Just behind the fingers, a robot's hard palm needs a strip that keeps a cup or bottle of up to 1.5 kg from slipping. It goes on a painted plastic cover. With x measured from the wrist towards the fingers, the free surface runs from x = 138, where a bond seam lies, to x = 152, where the finger slots begin, and is about 96 wide. It isn't flat: it lies 21 mm from the hand's middle plane at x = 140 and slopes in to 14 at x = 157, and it rounds off to both sides. Hands and drinks touch it. The yearly need is 100, two to a robot.

The surface curves two ways, so a strip cut from flat sheet would pull at its edges and peel. I press the pad to the cover's own shape in a small mould, in grey nitrile rubber, which stands up to skin grease.

It is 11 × 78 mm, from x = 140 to 151, which keeps it 2 mm off the seam and 1 mm off the finger slots. The corners have a radius of 4, since square ones lift first. It stands 1.3 mm above the skin: 0.15 of adhesive and 1.15 of rubber. Even if the whole 15 N pulled sideways on this pad alone, the bond would see 15 / 858 = 0.02 MPa, so adhesive is enough.

CAD program (build123d, mm):

```python
"""Knuckle pad."""

import math
from bisect import bisect
from functools import cache
from itertools import accumulate
from build123d import *

PAD_HEIGHT = 1.3
BOND = 0.15
HAND_BASE = 54
KNUCKLE_X = 166
HAND_SKIN = ((HAND_BASE, 31, -22, 22, 4), (72, 38, -24, 23, 4), (105, 47, -24, 23, 4), (140, 49, -21, 21, 4.5), (157, 48, -14, 16, 5))
VIEW = {"x": Plane.YZ, "y": Plane.XZ, "z": Plane.XY}  # an outline seen along x is (y, z), along y (x, z), along z (x, y)
WAY = {"x": Vector(1, 0, 0), "y": Vector(0, 1, 0), "z": Vector(0, 0, 1)}
EDGEWISE = Plane((0, 0, 0), (1, 0, 0), (0, 1, 0))
CUT, KEEP = Mode.SUBTRACT, Mode.INTERSECT
FAR = 500


def joined(bends):
    """The face inside a chain of bends, each (start, middle, end) of an arc or one sharp corner, with lines between."""
    edges = []
    for bend, following in zip(bends, bends[1:] + bends[:1]):
        if len(bend) == 3:
            edges.append(Edge.make_three_point_arc(*bend))
        if (bend[-1] - following[0]).length > 1e-6:
            edges.append(Edge.make_line(bend[-1], following[0]))
    face = Face(Wire(edges))
    return face if face.normal_at().Z > 0 else -face


def outline(*corners):
    """A polygon through corners (u, v), or (u, v, radius) where it is rounded."""
    points, bends = [Vector(*c[:2]) for c in corners], []
    for k, corner in enumerate(corners):
        p = points[k]
        if len(corner) == 2:
            bends.append([p])
            continue
        a, b = (points[k - 1] - p).normalized(), (points[(k + 1) % len(points)] - p).normalized()
        half, r = math.acos(a.dot(b)) / 2, corner[2]
        bends.append([p + a * (r / math.tan(half)), p + (a + b).normalized() * (r / math.sin(half) - r), p + b * (r / math.tan(half))])
    return joined(bends)


def frame(u0, u1, v0, v1, radius=0):
    return outline(*[(u, v, radius) if radius else (u, v) for u, v in ((u0, v0), (u1, v0), (u1, v1), (u0, v1))])


def lay(axis, face, at):
    return face.moved(Location(VIEW[axis])).moved(Location(WAY[axis] * at))


def prism(axis, face, start, end):
    return Solid.extrude(lay(axis, face, start), WAY[axis] * (end - start))


def section(x, half, low, high, n_low, n_high):
    """The outline across x. A fullness of 2 is an ellipse, 6 nearly a rectangle."""
    mid, edges, count = (low + high) / 2, [], 14
    for rise, n in ((high - mid, n_high), (low - mid, n_low)):
        turns = [k * math.pi / 200 for k in range(201)]
        fine = [(half * math.copysign(abs(round(math.cos(t), 9)) ** (2 / n), math.cos(t)), mid + rise * abs(round(math.sin(t), 9)) ** (2 / n)) for t in turns]
        run = [0, *accumulate(math.dist(a, b) for a, b in zip(fine, fine[1:]))]
        points = []
        for k in range(count + 1):
            s = run[-1] * k / count
            i = min(bisect(run, s) - 1, len(run) - 2)
            points.append(Vector(x, *(a + (b - a) * (s - run[i]) / (run[i + 1] - run[i]) for a, b in zip(fine[i], fine[i + 1]))))
        ways = [Vector(0, 0, way * math.copysign(run[-1] / count, rise)) for way in (1, -1)]
        edges.append(Edge.make_spline(points, ways, parameters=list(range(count + 1)), scale=False))
    return Wire(edges)


def closing(row, depth, dome):
    """Rows that round an end off over depth, as a barrel across the width or as a dome."""
    x, half, low, high, *n = row
    mid = (low + high) / 2
    return [(x + depth * (1 - math.sqrt(1 - f * f)), half * (f if dome else 1), mid + (low - mid) * f, mid + (high - mid) * f, *n)
            for f in (0.14, 0.28, 0.42, 0.56, 0.7, 0.8, 0.88, 0.94, 0.98, 1)]


def even(rows):
    """Rows at even steps, on curves that pass through the given ones and never overshoot them."""
    steps = [math.hypot(b[0] - a[0], max(abs(v - u) for u, v in zip(a[1:4], b[1:4]))) for a, b in zip(rows, rows[1:])]
    rates = [[(v - u) / h for u, v in zip(a, b)] for a, b, h in zip(rows, rows[1:], steps)]
    slopes = [rates[0], *([2 * p * q / (p + q) if p * q > 0 else 0 for p, q in zip(a, b)] for a, b in zip(rates, rates[1:])), rates[-1]]
    out, count = [], min(2 * len(rows) + 2, 26)
    for i in range(count):
        s, k = i * sum(steps) / (count - 1), 0
        while k < len(steps) - 1 and s > steps[k]:
            s, k = s - steps[k], k + 1
        t, h = s / steps[k], steps[k]
        out.append([(1 + 2 * t) * (1 - t) ** 2 * a + t * (1 - t) ** 2 * h * p + t * t * (3 - 2 * t) * b + t * t * (t - 1) * h * q
                    for a, b, p, q in zip(rows[k], rows[k + 1], slopes[k], slopes[k + 1])])
    return out


def body(rows, inset=0, ends=("open", "open"), at=Plane.XY):
    """A smooth solid along x through rows, its surface moved in by inset. An end is open, shut (flat), barrel or dome."""
    rows = [(*r[:4], *(r[4] if isinstance(r[4], tuple) else (r[4], r[4]))) for r in rows]
    for way, how in zip((1, -1), ends):
        first, *rest = rows[::way]
        rows = ((closing(first, way * (first[3] - first[2]) / 2, how == "dome") if how in ("barrel", "dome") else [first]) + rest)[::way]
    rows, moved = even(rows), []
    for k, (x, half, low, high, *n) in enumerate(rows):
        a, b = rows[max(k - 1, 0)], rows[min(k + 1, len(rows) - 1)]
        dx, dw, dh = b[0] - a[0], b[1] - a[1], (b[3] - b[2] - a[3] + a[2]) / 2
        along = inset * dh / math.hypot(dx, dh)  # each row steps along the surface's normal, and narrows to suit its own slope
        across = lambda d: (inset * math.hypot(dx, d) - along * d) / dx
        moved.append([x + along, half - across(dw), low + across(a[2] - b[2]), high - across(b[3] - a[3]), *n])
    for k, way, how in ((0, 1, ends[0]), (-1, -1, ends[1])):
        if inset and how in ("open", "shut"):
            near, x = moved[k + way], rows[k][0] + way * (inset if how == "shut" else -0.3 * inset)
            moved[k] = [v + (w - v) * (x - moved[k][0]) / (near[0] - moved[k][0]) for v, w in zip(moved[k], near)]
    return Solid.make_loft([section(*r) for r in moved]).moved(Location(at))


BAND_X = 138


@cache
def hand(inset):
    return body(HAND_SKIN, inset, ("open", "shut"), EDGEWISE)


def knuckle_field():
    return prism("y", frame(BAND_X + 2, KNUCKLE_X - 15, -39, 39, 4), 0, -FAR)


skin = hand
field = knuckle_field()

with BuildPart() as grip:
    add(skin(-PAD_HEIGHT))
    add(field, mode=KEEP)
    add(skin(-BOND), mode=CUT)

result = grip.part
```
